A wire tie in a toy drone slides through the body wall and changes its angle as an arm folds. Design the small pivot that guides it.

The pivot turns in a round seat 4.2 mm across and 7.3 mm long, formed half in the frame and half in the belly cover, both ABS. Take the seat's centre as datum; the wire's axis crosses the seat's axis there at a right angle. The wire is 1.4 mm thick. Its inner end has a head 2.8 mm across, which must stop against your part. Its outer end is already bent into an eye, so neither end can be threaded through a hole.

The wire slides 17 mm and swings 46° at each fold. Pull on the head reaches 47 N in a hard landing. No grease, dry surroundings. Quantity: 200,000 a year.

Because neither end of the wire passes a hole, the part is a barrel with a fork: it slips over the wire from the side, and the seat then keeps it there.

The barrel is 4 mm across and 7 mm long, with 0.2 and 0.3 mm of play in the seat. Its length spreads the pull over the ABS on both sides of the wire.

The slot is 1.6 mm wide, open at one end, and its round bottom lies on the barrel's middle, so the wire crosses the axis. About 1.2 mm of material remains on either side at the barrel's widest place, and the 2.8 mm head stops against it.

I mould it in acetal, which slides on steel and on ABS without grease. The barrel narrows slightly from the middle to both ends for release from the mould.

The part in FreeCAD (millimetres):

```python
"""Swivel. A barrel along z with a fork for the stay."""

import math
import FreeCAD as App
import Part
from FreeCAD import Vector

DRAFT = 0.6
STAY_D = 1.4
SWIVEL_D = 4
SWIVEL_LENGTH = 7


def tan(degrees):
    return math.tan(math.radians(degrees))


UP, DOWN = Vector(0, 0, 1), Vector(0, 0, -1)


def pin(at, way, d, length, draft):
    """A peg or core pin, d across at its foot, that narrows by the draft."""
    return Part.makeCone(d / 2, d / 2 - length * tan(draft), length, Vector(*at), way)


upper, lower = [pin((0, 0, 0), way, SWIVEL_D, SWIVEL_LENGTH / 2, DRAFT) for way in (UP, DOWN)]
swivel = upper.fuse(lower).removeSplitter()

# The fork's slot: round at the bottom, open at the top
r = (STAY_D + 0.2) / 2
bottom = Part.Arc(Vector(-3, -r, 0), Vector(-3, 0, -r), Vector(-3, r, 0)).toShape()
sides = Part.makePolygon([Vector(-3, r, 0), Vector(-3, r, 6), Vector(-3, -r, 6), Vector(-3, -r, 0)])
slot = Part.Face(Part.Wire([bottom] + sides.Edges)).extrude(Vector(6, 0, 0))

result = swivel.cut(slot)
Part.show(result)
```
